- Two equal plates run through a circuit breaker's closing spring from opposite ends. As a crank pulls their eyes apart, they compress it.
- Spring: 65 mm outside, 49 mm inside. It presses on a 6 mm seat at each end, which the far end of one plate must hold.
- The plates lie side by side, 0.2 mm apart, with the spring's axis midway between them.
- Eye to eye: 217.35 mm at rest, 267.35 mm charged. The spring is then 160.65 and 110.65 mm long.
- Each eye turns about 16 mm pins on a pressed-in bush, 18 mm outside and 8 mm long.
- Measured from its eye, a plate must end within 205 mm, or it meets the other pin's clip.
- For fitting, a 5 mm pin through both plates must hold the spring at eye distances of 217.35 and 252 mm.
- Pull: 1100 to 2350 N, 25,000 times.
- Yearly need: 4,000.

Pulling a compression spring shut from inside avoids hooks, but both plates must fit in its 49 mm bore. Each is 8 mm thick, to match its bush, and 44 mm wide. Together their corners lie on a circle of 46.9 mm, which leaves 1 mm all round.

The outline is flat, so I laser-cut it from S355, ream the bush's seat and zinc it. Beside the bush, 20 x 8 mm of steel carries 2350 / 160 = 15 MPa. The pull may act 4.1 mm off the plate's middle, which adds 6 x 2350 x 4.1 / (20 x 8²) = 45 MPa. That is low for this steel.

At the far end a head 60 mm wide forms two shoulders, 195 mm from the eye, and the spring's seat rests on them. The head is 9 mm long and ends at 204 mm, clear of the other pin.

Three 5 mm holes lie at 18.35, 53 and 199 mm. At rest, the first of one plate meets the last of the other; at 252 mm, the middle one does. The same plate therefore serves both ends.

The model, in OpenSCAD:

```openscad
// Draw plate. Two of them pass through the closing spring from opposite ends,
// so that the crank's pull compresses it. Pinned together, they go on and come
// off with the spring held.

$fn = 96;
eps = 0.01;

O = [0, 0];

function polar(centre, radius, angle) = centre + radius * [cos(angle), sin(angle)];
function heading(a, b) = atan2(b[1] - a[1], b[0] - a[0]);

CHARGE = [73, 153];
ANCHOR = [86, 395];
THROW = 25;
THROW_ANGLE = heading(CHARGE, ANCHOR);  // at rest the crank points at the anchor
DRAW_W = 44;
DRAW_T = 8;
DRAW_NECK = 195;
DRAW_HEAD = [60, 9];
DRAW_HEAD_R = 6;
DRAW_BUSH_D = 18;
DRAW_EYE_R = 19;
DRAW_TAPER = 20;
// a fitter's pin through both draw plates holds the spring at these turns of the crank
KEEPER_D = 5;
KEEPER_AT = 199;
KEEPER_TURNS = [0, 110];

// A hub with a tapered arm to a rounded end.
module lever(hub_r, at, radius, hub = O) {
    hull() {
        translate(hub) circle(hub_r);
        translate(at) circle(radius);
    }
}

// The cross head, square at the neck and rounded at its two outer corners.
module head() {
    wide = DRAW_HEAD[0];
    long = DRAW_HEAD[1];
    intersection() {
        translate([DRAW_NECK, -wide / 2])
            square([long, wide]);
        offset(r = DRAW_HEAD_R) offset(delta = -DRAW_HEAD_R)
            translate([DRAW_NECK - long, -wide / 2])
                square([2 * long, wide]);
    }
}

// Holes through the plate.
module holes(d, places) {
    for (at = places)
        translate([at[0], at[1], -eps])
            cylinder(d = d, h = DRAW_T + 2 * eps);
}

module plate() {
    half = DRAW_W / 2;
    difference() {
        linear_extrude(DRAW_T) {
            lever(DRAW_EYE_R, [DRAW_TAPER, 0], half);
            translate([DRAW_TAPER, -half])
                square([DRAW_NECK - DRAW_TAPER + 1, DRAW_W]);  // runs 1 into the head
            head();
        }
        holes(DRAW_BUSH_D, [O]);
        holes(KEEPER_D, [[KEEPER_AT, 0]]);
        holes(KEEPER_D, [
            for (turn = KEEPER_TURNS)
                [norm(ANCHOR - polar(CHARGE, THROW, THROW_ANGLE - turn)) - KEEPER_AT, 0]
        ]);
    }
}

plate();
```
